- The fixed journal of a suspension pivot, which works in two halves, one from each side.
- Fork: two steel plates, 3 to 5 mm thick and as soft as S235, welded 30.0 mm apart. An M8 bolt at 20 N m draws them onto the journal; allow 0.3 mm for that.
- Turning on it: two bronze bushes or a damper's eye, bore 12.00 to 12.03 mm, 26.3 mm wide over the end faces. End play 0.4 mm.
- Each bush is 12 mm long.
- Loads: 1.3 kN across the pivot from a spring, and 46 N m of tilt when a wheel meets a kerb.
- Swings ±12°, with road spray and grit.
- 14 pivots in each vehicle, so 1,400 halves a year.

The bolt clamps with about 20 / (0.2 × 0.008) = 12.5 kN. A plain 12 mm sleeve with 0.3 mm chamfers would press that into the fork on some 41 mm², about 300 MPa, and sink into S235. A 20 mm flange spreads it to 53 MPa. A one-piece sleeve with two flanges couldn't enter the bushes, so each half has one flange and the two meet in the middle.

Each half is 14.85 mm long, which makes 29.7 mm in the 30 mm fork. The flanges are 1.5 mm thick and leave 26.7 mm between them, so the bushes have their 0.4 mm of end play.

The journal is ground to 11.96 mm, for 0.04 to 0.07 mm of play. The bore is 8.2 mm. At the chamfered tip 48 mm² carries the clamp load at about 260 MPa.

Stainless 420 resists spray, and hardened it outlasts the grit in the bronze. At 1,400 a year the halves are turned from bar, hardened and ground. No grinding wheel can reach into a sharp corner between the journal and its flange; the wheel would leave a fillet there, and the bush's edge would ride on it. So the journal has a relief groove against the flange, 1 mm wide and 0.2 mm deep with a rounded floor; that leaves 52 mm² there, still more than at the tip. It takes at most 1 mm of each bush's 12 mm of length.

CAD program (build123d, mm):

```python
"""Short sleeve."""

from build123d import *

PIVOT_NARROW = 30
FORK_PLAY = 0.3
JOURNAL_D = 11.96
SLEEVE_BORE = 8.2
SLEEVE_FLANGE = (20, 1.5)
SLEEVE_RELIEF = (1, 0.2)  # width and depth of the groove where the grinding wheel runs out


def outline(points, radius=0):
    """A closed outline; a third number on a point is that corner's own radius."""
    with BuildSketch() as sketch:
        with BuildLine():
            FilletPolyline(*[p[:2] for p in points], radius=[p[2] if len(p) > 2 else radius for p in points], close=True)
        make_face()
    face = sketch.face()
    return face if face.normal_at().Z > 0 else -face


def sleeve_profile(fork, d=JOURNAL_D):
    """Half of a pivot's sleeve. Its flange lies on the fork at z = 0 and spreads the bolt's load; the two halves meet in the middle."""
    bore, journal, rim, thick, length = SLEEVE_BORE / 2, d / 2, SLEEVE_FLANGE[0] / 2, SLEEVE_FLANGE[1], (fork - FORK_PLAY) / 2
    tip = JOURNAL_D / 2 - 0.3
    wide, deep = SLEEVE_RELIEF
    return [(bore, -length), (tip, -length), (journal, journal - tip - length), (journal, -thick - wide), (journal - deep, deep - thick - wide, deep), (journal - deep, -thick, deep), (rim, -thick), (rim, -0.3), (rim - 0.3, 0), (bore + 0.3, 0), (bore, -0.3)]


profile = sleeve_profile(PIVOT_NARROW)

section = outline(profile)
with BuildPart() as solid:
    revolve(Plane.XZ * section, Axis.Z)

result = solid.part
```
